A pet appliance weighs itself on four load cells. This part passes the weight from a rubber pad on the ground up to one cell. Heights are from the pad's upper face, on the part's axis.
- Pad: 20 mm across, bonded to the part's underside.
- Floor plate: 22.6 mm round hole, from 3 to 6 mm up.
- Pocket above the plate: 34.4 x 31.8 mm.
- Cell: a 3 mm flat button points down at 8.8 mm; the bridge round it starts at 10.1 mm.
- The part must move freely up and down, load only the button, and stay in place when the appliance is lifted.
- Load: 90 N, with a cat standing at the appliance's front edge.
- Indoor floors, wet mopping.
- 200,000 a year.

The load is small and the number large, so this is a one-shot ABS moulding.

A round post of about 21.8 mm passes the 22.6 mm hole with some 0.4 mm of play each side, so it doesn't rub and falsify the weight. Its closed sole, 2.4 mm thick, gives the pad a full face to stick to. Above the plate a 31 mm square flange is too big for the hole and keeps the foot captive; it rides 0.8 mm clear of the plate.

Only a central pin, 3.6 mm across at its tip, reaches the button. On the button's 7.1 mm² the pressure is 90 / 7.1 = 13 MPa, which ABS bears. The rest of the post is hollow to avoid sink marks, with two crossed ribs of 1.6 mm that tie the pin to the wall. Their roots are rounded at 0.8 mm.

The model, in build123d:

```python
"""Foot. Drawn from its sole. Its central pin bears on the load cell's button, and its square flange keeps it in the pocket."""

import math
from build123d import *

def sin(degrees):
    return math.sin(math.radians(degrees))


def tan(degrees):
    return math.tan(math.radians(degrees))


DRAFT = 0.6  # ribs; post, bore and pin have 1 degree
WALL_T = 2.4
RIB_T = 1.6
RIB_R = RIB_T / 2
PLAY = 0.3  # running and slip fits
PAD_T = 3
FOOT_D = 22
FOOT_FLANGE_W = 31
FOOT_TOP_Z = 11.8


def level(z):
    return Plane.XY.offset(z)


def rod(start, way, d, length, draft=0):
    """A round from start along way, widening by its draft."""
    place = Plane(start, z_dir=way)
    return Solid.make_cone(d / 2, d / 2 + length * tan(draft), length, place) if draft else Solid.make_cylinder(d / 2, length, place)


def blade(plane, length, thickness, height):
    """A rib on a plane, thinning toward its free edge."""
    with BuildPart() as rib:
        with BuildSketch(plane):
            Rectangle(length, thickness)
        extrude(amount=height, taper=DRAFT)
    return rib.part


def inside_corners(part):
    """The edges at which two faces meet in a sharp inside corner."""
    sides = {}
    for face in part.faces():
        for edge in face.edges():
            sides.setdefault(edge, []).append(face)

    def sharp(edge):
        at, (one, other) = edge @ 0.5, (sides[edge][k] for k in (0, -1))
        wedge = one.normal_at(at) - other.normal_at(at)
        return wedge.length > 2 * sin(10) and other.distance_to(at + wedge / 10) < other.distance_to(at - wedge / 10)

    return ShapeList(sides).filter_by(sharp)


height = FOOT_TOP_Z - PAD_T
with BuildPart() as foot:
    add(rod((0, 0, 0), (0, 0, 1), FOOT_D - PLAY, height - 2, 1))
    with BuildSketch(level(height - 2)):
        RectangleRounded(FOOT_FLANGE_W, FOOT_FLANGE_W, 2)
    extrude(amount=RIB_T)
    add(rod((0, 0, WALL_T), (0, 0, 1), FOOT_D - 4.2, height, 1), mode=Mode.SUBTRACT)
    add(rod((0, 0, height), (0, 0, -1), 3.6, height - 1, 1))
    add([blade(level(1).rotated((0, 0, angle)), FOOT_D - 2, RIB_T, height - 2.5) for angle in (0, 90)])
    fillet(inside_corners(foot.part), RIB_R)

result = foot.part
```
